In the base of a robot arm, rubber end-stop buffers swing past behind the cast wall. A window lets a fitter see and change them. This part closes the window between those visits, and keeps fingers and tools out.

- Window: 90 mm wide, 50 mm high, corners of 11 mm radius. Its centre is the datum.
- Four M4 threads in the wall, at (±51, ±24) mm.
- The milled flat round the window is at least 122 mm wide and 72 mm high.
- Nothing may reach inward past the wall's face.
- No working load beyond a knock or a hand leaning on it.
- Dry, dusty hall; no water.
- It comes off with one hand tool.
- Need: 600 a year.

A flat plate is enough, since nothing may reach inward and no water has to be kept out. It is laser cut from 2 mm S235, tumbled to take off the sharp edges, and painted. At 600 a year a press tool would gain little on such a simple outline.

The plate measures 116 × 62 mm. It overlaps the window by 13 mm at the sides and 6 mm above and below, and stays at least 3 mm inside the milled flat all round, so it lies fully on it. Four 4.5 mm holes match the M4 threads with a quarter of a millimetre to spare on each side. Their centres are 7 mm from the plate's edges. The corners are rounded to 5 mm, because hands work near them.

The model, in FreeCAD:

```python
"""Stop cover."""

import FreeCAD as App
import Part
from FreeCAD import Vector

CLEAR = {3: 3.4, 4: 4.5, 5: 5.5, 6: 6.6, 8: 9, 10: 11, 12: 13.5, 16: 17.5}
STOP_COVER_W = 116
STOP_COVER_H = 62
STOP_COVER_T = 2


def corners(w, h, x=0, y=0):
    return [(x + i * w / 2, y + j * h / 2) for i, j in ((1, 1), (-1, 1), (-1, -1), (1, -1))]


def rounded(w, h, r, height):
    """A plate centred on the origin, with its upright edges rounded."""
    plate = Part.makeBox(w, h, height, Vector(-w / 2, -h / 2, 0))
    upright = [e for e in plate.Edges if e.BoundBox.ZLength > height / 2]
    return plate.makeFillet(r, upright)


STOP_COVER_SCREWS = corners(STOP_COVER_W - 14, STOP_COVER_H - 14)


def pierced(plate, d, points, height):
    holes = [Part.makeCylinder(d / 2, height + 2, Vector(x, y, -1)) for x, y in points]
    return plate.cut(holes)


thickness = STOP_COVER_T

result = pierced(rounded(STOP_COVER_W, STOP_COVER_H, 5, thickness), CLEAR[4], STOP_COVER_SCREWS, thickness)
Part.show(result)
```
